Each fork of a pallet stacker carries 700 kg, centred 600 mm from the carriage. This part is its load face and sides; it meets the carriage plate at y = 0 and a tip piece, 180 mm wide and 35 high, at y = 1,090. Heights count down from the load face, x from the fork's middle. Two ribs, 20 mm thick and with their outer faces at x = ±78, support it from below to a depth of 60. Lowered, the fork covers a leg 100 mm wide whose top is 10 mm down, with the floor at 90. Two wheels in that leg, 80 mm in diameter and 60 wide, with axles at y = 614 and 726, tilt about y = 670 and can rise above the leg. Pallet openings are 320 mm wide. Annual need: 400.

Only 10 mm separate the load face from the leg, so the plate is 6 mm thick and keeps 4 mm of gap. Strength comes from depth: the sides are bent down to 60 mm, level with the ribs, 30 mm off the floor.

The moment at the carriage is 700 x 9.81 x 0.6 = 4.1 kN m. Plate, sides and ribs together see about 73 MPa at the top and 105 at the lower edge there.

At 180 mm wide the fork encloses the ribs and enters the opening easily. A window of 80 x 220 mm lets the wheels rise through, with 10 mm to spare on each side. From y = 800 the sides taper to the tip's 35 mm.

S355 is laser-cut and bent to an inside radius of 6 mm, equal to its thickness, then welded to ribs, tip and carriage.

The model, in CadQuery:

```python
"""Fork."""

import cadquery as cq

FORK_L, FORK_W, FORK_H, FORK_T, FORK_R = 1150, 180, 60, 6, 6
FORK_TIP_L = 60
FORK_TIP_H = 35
FORK_TAPER = 800
FORK_WINDOW = (685, 80, 220)


def make_fork():
    length = FORK_L - FORK_TIP_L
    channel = (
        cq.Workplane("XY", origin=(0, 0, -FORK_H))
        .box(FORK_W, length, FORK_H, centered=(True, False, False))
        .edges("|Y and >Z")
        .fillet(FORK_R + FORK_T)
    )
    inside = (
        cq.Workplane("XY", origin=(0, 0, -FORK_H))
        .box(FORK_W - 2 * FORK_T, length, FORK_H - FORK_T, centered=(True, False, False))
        .edges("|Y and >Z")
        .fillet(FORK_R)
    )
    taper = (
        cq.Workplane("YZ")
        .polyline([(FORK_TAPER, -FORK_H), (length, -FORK_H), (length, -FORK_TIP_H)])
        .close()
        .extrude(FORK_W, both=True)
    )
    window = (
        cq.Workplane("XY", origin=(0, FORK_WINDOW[0], 0))
        .rect(*FORK_WINDOW[1:])
        .extrude(-FORK_T)
        .edges("|Z")
        .fillet(10)
    )
    return channel.cut(inside).cut(taper).cut(window)


result = make_fork()
```
